The cable harness of our robot arm climbs the right side of the shoulder and needs a cover, 400 a year.

Heights are from the floor, X is forward from the arm's vertical axis. The cast face to be covered is upright. Its top is a radius of about 63 mm round the shoulder joint, at X 0, height 335. Lower down it reaches from about X −85 to +46 at height 232, and it ends on a ledge at height 189. M3 threads (X, height): (21, 387), (43, 289), (43, 199), (−50, 198), (−75, 270), (−58, 328). Two M6 lifting eyes stick out sideways just below the ledge: the front one's ring lies flat, the rear one's stands upright near X −41 and reaches height 200.

The harness leaves the casting low down, rises and turns into the hollow joint; it needs 32 mm over the face. A foam seal, 1.5 mm thick, is squeezed to 1 mm. The cover must come off without disturbing the harness, and it will be bumped when the arm is carried.

The harness's bend into the joint sets the depth. The dome rises 35 mm above its rim; with a 2.5 mm wall and the 1 mm seal, 33.5 mm is left over the casting. PC-ABS, injection moulded and painted, suits a deep shell that gets bumped.

The outline follows the cast face: round at the top, bulging to the rear below. At the bottom the dome can't run on into the ledge, so a sill closes it 1.5 mm above. That gap lets the cover be pulled straight off sideways, once the rear lifting eye is unscrewed: its ring reaches 9.5 mm above the sill's underside and stands in the way. A 1.5 mm fillet inside strengthens the corner where sill and dome meet.

The screws stand in notches open to the edge, on seats 4 mm above the rim. They form without side cores, and each opens the way that its stretch of edge faces. Ø6 pads reach through the foam to the casting, so tightening a screw can't crush the seal.

The model, in build123d:

```python
"""Right shoulder cover."""

import functools
import math
from bisect import bisect
from itertools import accumulate
from typing import NamedTuple
from build123d import *

X, Y, Z = Vector(1, 0, 0), Vector(0, 1, 0), Vector(0, 0, 1)
DRAFT = 1.3
COVER_WALL = 2.5
SILL_FILLET = 1.5  # inside a shoulder cover, where its dome meets its sill
GASKET = 1
RING_TOP = 189
SHOULDER_ROWS = [(173, -84, 84, 84, 2, 2), (188, -84, 84, 84, 2, 2), (208, -89, 72, 88, 2.9, 2.3), (232, -90, 53, 95, 4, 3.4), (260, -85, 45, 99, 5.6, 5.2),
                 (288, -75, 52, 100, 6.8, 6.8), (313, -67, 62, 100, 7.5, 7.5), (335, -64, 64, 100, 7.5, 7.5)]
SHOULDER_GAP = 52
SHOULDER_CHEEK = 12
SHOULDER_SCREWS = [(21, 387, 68), (43, 289, -22), (43, 199, 35), (-50, 198, 215), (-75, 270, 161), (-58, 328, 171)]  # x, z, and the way that each notch opens


def rod(d, start, way, length):
    return Solid.make_cylinder(d / 2, length, Plane(Vector(start), z_dir=way))


def figure(corners, plane=Plane.XY):
    """A face through corners (u, v) or (u, v, radius)."""
    points, runs = [Vector(*c[:2]) for c in corners], []
    for k, (c, p) in enumerate(zip(corners, points)):
        back, on = (points[k - 1] - p).normalized(), (points[(k + 1) % len(points)] - p).normalized()
        r, half = c[2] if len(c) > 2 else 0, math.radians(back.get_angle(on)) / 2
        runs.append((p + back * (r / math.tan(half)), p + (back + on).normalized() * (r / math.sin(half) - r), p + on * (r / math.tan(half))) if r else (p,))
    edges = []
    for run, following in zip(runs, runs[1:] + runs[:1]):
        edges += [Edge.make_three_point_arc(*run)] if len(run) == 3 else []
        edges += [Edge.make_line(run[-1], following[0])] if (run[-1] - following[0]).length > 1e-6 else []
    return plane * Face(Wire(edges))


def along_x(corners, x0, x1):
    """A prism of corners (y, z)."""
    return Solid.extrude(figure(corners, Plane.YZ.offset(x0)), X * (x1 - x0))


UPRIGHT = (Z, X)


def quarter(r, w, n, over, lean):
    """Points (extent, y) from the parting to the widest line: a superellipse with draft, cut `over` from a barrel's axis."""
    points = []
    for k in range(301):
        t = math.pi / 2 * (1 - math.cos(math.pi * k / 300)) / 2
        y = w * math.sin(t) ** (2 / n)
        reach = (r - lean * y) * max(math.cos(t), 0) ** (2 / n) * (k < 300)
        if reach <= over:
            return points + [(0, last[1] + (y - last[1]) * (last[0] - over) / (last[0] - reach))]
        points.append((math.sqrt(reach ** 2 - over ** 2), y))
        last = reach, y


def between(rows, a):
    """The row at a, on curves that pass through the given rows and never overshoot them."""
    steps = [q[0] - p[0] for p, q in zip(rows, rows[1:])]
    rates = [[(v - u) / h for u, v in zip(p, q)] for p, q, h in zip(rows, rows[1:], steps)]
    level = [1] + [0] * (len(rows[0]) - 1)
    slopes = [level, *([2 * p * q / (p + q) if p * q > 0 else 0 for p, q in zip(a_, b_)] for a_, b_ in zip(rates, rates[1:])), level]
    k = min(max(bisect([r[0] for r in rows], a) - 1, 0), len(steps) - 1)
    t, h = (a - rows[k][0]) / steps[k], steps[k]
    return [(1 + 2 * t) * (1 - t) ** 2 * u + t * (1 - t) ** 2 * h * p + t * t * (3 - 2 * t) * v + t * t * (t - 1) * h * q for u, v, p, q in zip(rows[k], rows[k + 1], slopes[k], slopes[k + 1])]


def sculpt(rows, ways, wall=0.0, barrels=(False, False), tip=0.45, draft=DRAFT, step=11):
    """A smooth body, symmetric about XZ. An end that is a barrel closes round its row, about Y. With wall: the room inside."""
    rows = [(*r[:6], r[6] if len(r) > 6 else (r[1] + r[2]) / 2) for r in rows]
    lean, stations = math.tan(math.radians(draft)), []
    for k in range(121):
        a = rows[0][0] + (rows[-1][0] - rows[0][0]) * k / 120
        row, near = between(rows, a), [between(rows, min(max(a + e, rows[0][0]), rows[-1][0])) for e in (-1, 1)]
        inset = [wall * math.hypot(1, (near[1][i] - near[0][i]) / (near[1][0] - near[0][0])) for i in (1, 2, 3)]
        stations.append((a, row[1] + inset[0], row[2] - inset[1], row[3] - inset[2], *row[4:], 0))
    for end, way in ((0, -1), (-1, 1)):
        if barrels[end]:
            a, low, high, w, n = stations[end][:5]
            last = ((high - low) / 2 - lean * tip * w) * (1 - tip ** n) ** (1 / n)
            more = [(a + way * (over := last * math.sin(math.pi / 2 * (1 - (1 - k / 80) ** 1.5))), *stations[end][1:7], over) for k in range(1, 81)]
            stations = more[::-1] + stations if way < 0 else stations + more
    halves = [[quarter(abs(s[i] - s[6]), s[3], s[i + 3], s[7], lean) for i in (1, 2)] for s in stations]
    keys = [(s[0], s[6] - low[0][0], s[6] + high[0][0], low[-1][1]) for s, (low, high) in zip(stations, halves)]
    run = [0, *accumulate(math.hypot(q[0] - p[0], max(abs(v - u) for u, v in zip(p[1:], q[1:]))) for p, q in zip(keys, keys[1:]))]
    count, wires = max(round(run[-1] / step), 12), []
    for k in range(count + 1):
        i = min(bisect(run, run[-1] * k / count) - 1, len(run) - 2)
        t = (run[-1] * k / count - run[i]) / (run[i + 1] - run[i])
        s = [u + (v - u) * t for u, v in zip(stations[i], stations[i + 1])]
        low, high = (quarter(abs(s[j] - s[6]), s[3], s[j + 3], s[7], lean) for j in (1, 2))
        fine = [(s[6] - u, y) for u, y in low] + [(s[6] + u, y) for u, y in high[-2::-1]]
        arc = [0, *accumulate(math.dist(p, q) for p, q in zip(fine, fine[1:]))]
        spots = [(bisect(arc, d := arc[-1] * j / 18) - 1, d) for j in range(1, 18)]
        points = [fine[0], *(tuple(u + (v - u) * (d - arc[j]) / (arc[j + 1] - arc[j]) for u, v in zip(fine[j], fine[j + 1])) for j, d in spots), fine[-1]]
        slants = [lean * abs(s[j] - s[6]) / half[0][0] for j, half in ((1, low), (2, high))]
        wires.append(Wire([Edge.make_spline([ways[0] * s[0] + ways[1] * u + Y * (side * y) for u, y in points],
                                            [(ways[1] * slant + Y * (side * way)).normalized() * (arc[-1] / 18) for slant, way in zip(slants, (1, -1))],
                                            parameters=list(range(19)), scale=False) for side in (1, -1)]))
    return Solid.make_loft(wires)


SHOULDER_FACE = SHOULDER_GAP + SHOULDER_CHEEK


@functools.cache
def shoulder_body(wall=0.0):
    return sculpt(SHOULDER_ROWS, UPRIGHT, wall, (False, True), draft=0.6)


NOTCH, NOTCH_WALL, COVER_HOLE, COVER_PAD = 6.4, 1.5, 3.4, 6
SEATS = {"shoulder": 4, "upper arm": 4, "elbow": 4, "forearm": 3}


class Shell(NamedTuple):
    """A moulded cover, on the plane of its rim: the outside, the room in it, and its screws."""
    plane: Plane
    outside: Solid
    room: Solid
    screws: list  # u, v, the way that the notch opens
    seat: float  # height of the screws' seats over the rim


def notch(shell, screw, width, start):
    """A drafted slot round a screw, open to the cover's edge."""
    wires = []
    for h in (start, 45):
        r = width / 2 + (h - shell.seat) * math.tan(math.radians(1))
        wires.append(Wire([Edge.make_three_point_arc((0, r, h), (-r, 0, h), (0, -r, h)), *Wire.make_polygon([(0, -r, h), (24, -r - 1, h), (24, r + 1, h), (0, r, h)], close=False).edges()]))
    return shell.plane * Pos(*screw[:2]) * Rot(0, 0, screw[2]) * Solid.make_loft(wires, ruled=True)


def notched(shell):
    return shell.outside.cut(*(notch(shell, s, NOTCH, shell.seat) for s in shell.screws))


def bossed(shell):
    return max(shell.room.cut(*(notch(shell, s, NOTCH + 2 * NOTCH_WALL, -2) for s in shell.screws)).solids(), key=lambda s: s.volume)


def screw_pads(shell):
    """They stand through the gasket on the casting, so that the screws clamp solid plastic."""
    return [shell.plane * rod(COVER_PAD, (*s[:2], -GASKET), Z, GASKET) for s in shell.screws]


def screw_holes(shell, over=0.01):
    return [shell.plane * rod(COVER_HOLE, (*s[:2], -GASKET - 1), Z, shell.seat + GASKET + 1 + over) for s in shell.screws]


def side_plane(side, y):
    return Plane((0, side * y, 0), x_dir=X, z_dir=Y * side)


def on_side(screws, side):
    return [(x, -side * z, -side * angle) for x, z, angle in screws]


@functools.cache
def shoulder_shell(side):
    rim, sill = SHOULDER_FACE + GASKET, RING_TOP + 1.5
    keep = lambda y, z: along_x([(side * y, z), (side * 110, z + 1), (side * 110, 420), (side * y, 420)], -120, 120)
    room = shoulder_body(COVER_WALL) & keep(rim - 1, sill + COVER_WALL)
    corner = room.faces().sort_by(Axis.Z)[0].edges().filter_by(GeomType.BSPLINE)
    return Shell(side_plane(side, rim), shoulder_body() & keep(rim, sill), room.fillet(SILL_FILLET, corner), on_side(SHOULDER_SCREWS, side), SEATS["shoulder"])


shell = shoulder_shell(-1)

with BuildPart() as cover:
    add(notched(shell), clean=False)
    add(bossed(shell), mode=Mode.SUBTRACT, clean=False)
    add(screw_pads(shell), clean=False)
    add(screw_holes(shell), mode=Mode.SUBTRACT, clean=False)

result = cover.part
```
